At the outer end of each sliding jaw of a lifting gripper, an air cylinder's rod pushes and pulls with up to 4,710 N, and this part passes that force down to the jaw. Heights are taken from its lower edge: the jaw's tongue, 120 mm wide, is welded to the inner face with its top at 17 mm; two 8 mm ribs stand beside the tongue and run up the same face, 42 mm deep at the tongue's top and tapering to 3 mm at the plate's top; the rod's coupling, 80 mm square with four M8 bolts on a 58 mm square, is centred at 121.25 mm. An M16 eye bolt for a steadying rope goes through at 40 mm, with its nut inside.

The rod acts about 104 mm above the tongue, so bending governs: 4,710 × 104 = 490 N m at the tongue's top. The plate is 12 mm S355, which works as a flange with the two ribs behind it. Together they see roughly 40 MPa there.

It is 136 mm wide, the tongue's 120 mm plus a rib on each side, so the ribs finish flush with its edges. It is 160 mm high, enough to take the upper coupling bolts.

The outline and the 17 mm eye bolt hole are laser cut. The four 9 mm coupling holes are drilled once the jaw is welded, because they must line up with the cylinder and not with a plate that the seams have pulled. All holes go right through, for bolts with nuts.

The model, in CadQuery:

```python
"""End plate."""

import cadquery as cq

CLEARANCE = {4: 4.5, 5: 5.5, 6: 6.6, 8: 9, 10: 11, 16: 17}
PLATE_T = 10
BEAM_Z = 162  # its underside, over the lowered feet
BEAM_W = 136
FACING, LAND_H = 0.5, 2  # taken after welding: off the base plate's underside, and off both its edges for the rails
BASE_T = PLATE_T - FACING - LAND_H  # over the rails
REST_T = 15
JAW_CYL_SIDE = 113.5
CYL_Z = BEAM_Z + BASE_T + REST_T + JAW_CYL_SIDE / 2
JAW_COUPLING_HOLES = 58
END_Z = 120
END_T = 12
END_H = 160
EYE_Z = 160

plate = (
    cq.Workplane("XY")
    .box(BEAM_W, END_H, END_T, centered=(True, False, False))
    .faces(">Z").workplane(origin=(0, CYL_Z - END_Z, 0))
    .rarray(JAW_COUPLING_HOLES, JAW_COUPLING_HOLES, 2, 2)
    .hole(CLEARANCE[8])
    .faces(">Z").workplane(origin=(0, EYE_Z - END_Z, 0))
    .hole(CLEARANCE[16])
)

result = plate
```
